The back of the left shoulder needs a cover that rises with the arm. Datum: the shoulder's centre, in the arm's own directions; x outward, y backward, z up.

It fixes to a link whose rear face is at y = 51, with M3 threads, 6 mm deep, at x ±9, z -33. The front cover meets it at y = 0; a 13 mm thread-forming screw, size 2.9, comes from a seat at y -4, at x 33.5, z -78. The upper arm's cover starts at z -91.6, an oval of x -40 to 42 and y ±44, and turns below.

A hinged cap lies over the top and outside. At rest, with the arm 14° out, its rim passes (x, z) (30, 3), (34, -30) and (40, -57), and a light elastic cord holds it down on a stop of the shoulder bracket; as the arm lifts further, the cap rides on this piece. As the arm lifts by up to 80°, the fixed shoulder bracket sweeps the inner side between y -24 and 45, above a line from (2, -10) to (-60, -44).

Indoors and in full view; 40 a year.

Two moving neighbours shape this cover: the cap outside and the bracket inside. What is left is an irregular half shell, which I print in PA12, smooth and paint. A mould for 40 such pieces a year would not pay.

The wall is 2.5 mm. The shell bulges to y 58 behind the link and ends at z -90 below, 1.6 mm from the arm's cover. Its outer edge stops about 1 mm short of the cap's rim, and pushes the cap up as the arm lifts. On the inner side I remove all that the bracket sweeps, but only up to y 45, so the rear wall still closes the view.

Two 10 mm posts stand on the link. The screw heads bear at y 54 on 3 mm of nylon and stay below the surface. A boss at the parting takes the joining screw in a 2.3 mm pilot, 10 mm deep. Four fine grooves decorate the outside.

The part in build123d (millimetres):

```python
"""Left shoulder back."""

import math
from bisect import bisect
from itertools import accumulate
from build123d import *

X, Y, Z = Vector(1, 0, 0), Vector(0, 1, 0), Vector(0, 0, 1)
CUT, KEEP = Mode.SUBTRACT, Mode.INTERSECT
FAR = 600


def sin(degrees):
    return math.sin(math.radians(degrees))


def cos(degrees):
    return math.cos(math.radians(degrees))


SEAM = 1.6  # gap between two shells
SKIN = 2.5
CLEAR = {2: 2.4, 2.2: 2.6, 2.5: 2.9, 2.9: 3.4, 3: 3.4, 4: 4.5, 5: 5.5, 6: 6.6, 8: 9}  # screw: its clearance hole
SINK = {2: 4.5, 2.2: 5.2, 2.5: 5.5, 2.9: 7, 3: 6.5, 4: 8, 6: 11}  # screw: its counterbore
PILOT = {2.2: 1.7, 2.9: 2.3}  # thread-forming screws in nylon
SCORE = (1.2, 0.8)  # width and depth of the grooves on the outside
SHOULDER_ROWS = [(-90, -40, 42, -44, 44, 2.3), (-70, -40, 43, -47, 51, 2.6), (-48, -40, 43, -52, 58, (3, 3.6)), (-20, -40, 43, -58, 58, 4), (10, -40, 43, -58, 58, 4), (32, -38, 35, -58, 58, 3.6), (50, -34, 16, -53, 53, 3), (58, -28, 2, -45, 45, 2.6)]
FLUTES, FLUTE_Z = (5, 8, 11, 14), (-134, -68)  # y: fine grooves run down the outside of the arm, across the twist's seam
LIFT_Y = 45  # output face of the lift module
LINK_T = 6
DECK_T = 8
DECK_Z, DECK_HALF = -50, 27
ARM_DRIVE = (50, 40)
TWIST_Z = DECK_Z - ARM_DRIVE[1] - 2
TWIST_HALF = 24
ROLL_DECK_Z = -64
SHELL_SCREWS = (-14, 14)
SHOULDER_BACK_SCREWS = [(-9, -33), (9, -33)]
CUFF_D = 69
CUFF_LUG = (7, 9.5)
JOINERS = {"shoulder": (33.5, -78, 4, 2.9, 13), "arm": (32.5, -112, 4, 2.9, 13), "cuff": (CUFF_D / 2 + 1.5, -70, CUFF_LUG[1], 2.2, 16)}  # the screw between a shell's halves: x, z, its seat before the seam, its size
SHELL_EDGE = [(-60, 18), (-40, 24), (-30, 36), (-15, 44), (20, 15.5), (29, 2), (33, -31), (39, -58), (46, -61.5), (90, -61.5), (90, 99), (-60, 99)]
SWEPT = [(2, -10), (-60, -44), (-90, 20), (-60, 90), (28, 90), (23, 34)]  # x, z: where the shoulder's hub passes as the arm lifts


def block(x, y, z, mode=Mode.ADD):
    """A box between three pairs of limits."""
    with Locations((sum(x) / 2, sum(y) / 2, sum(z) / 2)):
        Box(abs(x[1] - x[0]), abs(y[1] - y[0]), abs(z[1] - z[0]), mode=mode)


def peg(at, way, d, length):
    return Solid.make_cylinder(d / 2, length, Plane(Vector(at), z_dir=Vector(way)))


def bore(spots, way, d, depth):
    """Holes that run from each spot along way."""
    add([peg(at, way, d, depth) for at in spots], mode=CUT)


def prism(axis, points, span=(-FAR, FAR), radius=0):
    """An outline drawn out along "x" (points are y, z), "y" (x, z) or "z" (x, y)."""
    plane, way = {"x": (Plane.YZ, X), "y": (Plane.XZ, Y), "z": (Plane.XY, Z)}[axis]
    face = Face(Wire.make_polygon([plane.from_local_coords(p) + way * span[0] for p in points]))
    return Solid.extrude(face.fillet_2d(radius, face.vertices()) if radius else face, way * (span[1] - span[0]))


def through(table, at):
    """A smooth curve through the rows of table, by their first number, that never overshoots them."""
    k = min(max(bisect([r[0] for r in table], at) - 1, 0), len(table) - 2)
    rate = lambda i: [(v - u) / (table[i + 1][0] - table[i][0]) for u, v in zip(table[i], table[i + 1])]
    slope = lambda i: [2 * p * q / (p + q) if p * q > 0 else 0 for p, q in zip(rate(max(i - 1, 0)), rate(min(i, len(table) - 2)))]
    h = table[k + 1][0] - table[k][0]
    t = min(max((at - table[k][0]) / h, 0), 1)
    return [(1 + 2 * t) * (1 - t) ** 2 * a + t * (1 - t) ** 2 * h * p + t * t * (3 - 2 * t) * b + t * t * (t - 1) * h * q
            for a, b, p, q in zip(table[k], table[k + 1], slope(k), slope(k + 1))][1:]


def section(z, x0, x1, y0, y1, n_front, n_back, mid, count, crowd):
    """Points round a full oval at height z; crowd sets them closer at the front."""
    fine = []
    for k in range(361):
        n, depth = (n_back, y1 - mid) if cos(k) > 0 else (n_front, y0 - mid)
        fine.append(Vector((x0 + x1) / 2 - (x1 - x0) / 2 * math.copysign(abs(sin(k)) ** (2 / n), sin(k)), mid + depth * abs(cos(k)) ** (2 / n), z))
    run = [0, *accumulate((b - a).length for a, b in zip(fine, fine[1:]))]
    shares = [(k + 0.5) / count for k in range(count)]
    spots = [(bisect(run, s := run[-1] * (t + crowd * sin(360 * t) / math.tau)) - 1, s) for t in shares]
    return [fine[i] + (fine[i + 1] - fine[i]) * ((s - run[i]) / (run[i + 1] - run[i])) for i, s in spots]


def lofted(rings):
    return Solid.make_loft([Wire([Edge.make_spline(r, periodic=True, parameters=list(range(len(r) + 1)))]) for r in rings])


def hull(rows, wall=0.0, relief=None, count=20, levels=18, crowd=0.0, ends=(-1, -1), pace=lambda z: 1):
    """A smooth solid along z through rows (z, x0, x1, y0, y1, fullness or (front, back), widest y).
    With wall it is the room inside, which stops short of each end by ends. relief moves the surface's points; pace(z) sets the sections closer."""
    rows = [(*r[:5], *(r[5] if isinstance(r[5], tuple) else (r[5], r[5])), r[6] if len(r) > 6 else (r[3] + r[4]) / 2) for r in rows]
    if wall:
        near = [(rows[max(k - 1, 0)], rows[min(k + 1, len(rows) - 1)]) for k in range(len(rows))]
        inward = lambda k, i: wall * min(math.hypot(1, (near[k][1][i] - near[k][0][i]) / (near[k][1][0] - near[k][0][0])), 2.5) * (1 if i % 2 else -1)
        rows = [(r[0], *(r[i] + inward(k, i) for i in range(1, 5)), *r[5:]) for k, r in enumerate(rows)]
        rows[0], rows[-1] = (rows[0][0] + ends[0], *rows[0][1:]), (rows[-1][0] - ends[1], *rows[-1][1:])
    steps = [math.hypot(b[0] - a[0], max(abs(v - u) for u, v in zip(a[1:5], b[1:5]))) * pace((a[0] + b[0]) / 2) for a, b in zip(rows, rows[1:])]
    table = [(s, *r) for s, r in zip([0, *accumulate(steps)], rows)]
    rings = [section(*through(table, table[-1][0] * k / (levels - 1)), count, crowd) for k in range(levels)]
    return lofted([[relief(p) for p in r] for r in rings] if relief else rings)


def strip(line, wide):
    """The outline of a narrow seam along a line."""
    return [*((u - wide / 2, z) for u, z in line), *((u + wide / 2, z) for u, z in reversed(line))]


def wells(seats, way, d):
    """Screw holes in a printed piece: the head bears at each seat, and the screw points along way."""
    bore(seats, way, CLEAR[d], 14)
    bore(seats, -Vector(way), SINK[d], 90)


def shell_half(shell, outer, room, way, floor=None):
    """The front (-1) or back (1) half of an arm's shell, with its posts, and the boss at which the halves are screwed together. Flutes go down to floor."""
    spots, (x, z, seat, d, length) = SHELL_SPOTS[shell, way], JOINERS[shell]
    add(outer)
    add(room - [peg(at, Y * way, 10, 80) for at in spots], mode=CUT)
    block((-99, 99), (way * SEAM / 4, way * 99), (-FAR, FAR), KEEP)
    if floor:
        add([prism("x", strip([(way * y, z) for z in FLUTE_Z], SCORE[0]), (0, 60)) - floor for y in FLUTES], mode=CUT)
    wells([Vector(at) + Y * way * 3 for at in spots], -Y * way, 3)
    add(peg((x, 0, z), Y * way, *CUFF_LUG) if shell == "cuff" else peg((x, 0, z), Y * way, 10, 40) & outer)
    if way > 0:
        bore([(x, 0, z)], Y, PILOT[d], length - seat + 1)
    elif shell == "cuff":
        bore([(x, 0, z)], -Y, CLEAR[d], seat)
    else:
        wells([(x, -seat, z)], Y, d)


SHELL_SPOTS = {("shoulder", -1): [(x, -DECK_HALF, DECK_Z + DECK_T / 2) for x in SHELL_SCREWS], ("shoulder", 1): [(x, LIFT_Y + LINK_T, z) for x, z in SHOULDER_BACK_SCREWS],
               **{("arm", way): [(x, way * TWIST_HALF, TWIST_Z - DECK_T / 2) for x in SHELL_SCREWS] for way in (-1, 1)}, **{("cuff", way): [(0, way * TWIST_HALF, ROLL_DECK_Z + DECK_T / 2)] for way in (-1, 1)}}
way = 1

with BuildPart() as half:
    shell_half("shoulder", hull(SHOULDER_ROWS, count=28), hull(SHOULDER_ROWS, SKIN, count=28), way, hull(SHOULDER_ROWS, SCORE[1], count=28))
    add(prism("y", SHELL_EDGE), mode=CUT)
    add(prism("y", SWEPT, (-24, LIFT_Y)), mode=CUT)

result = half.part
```
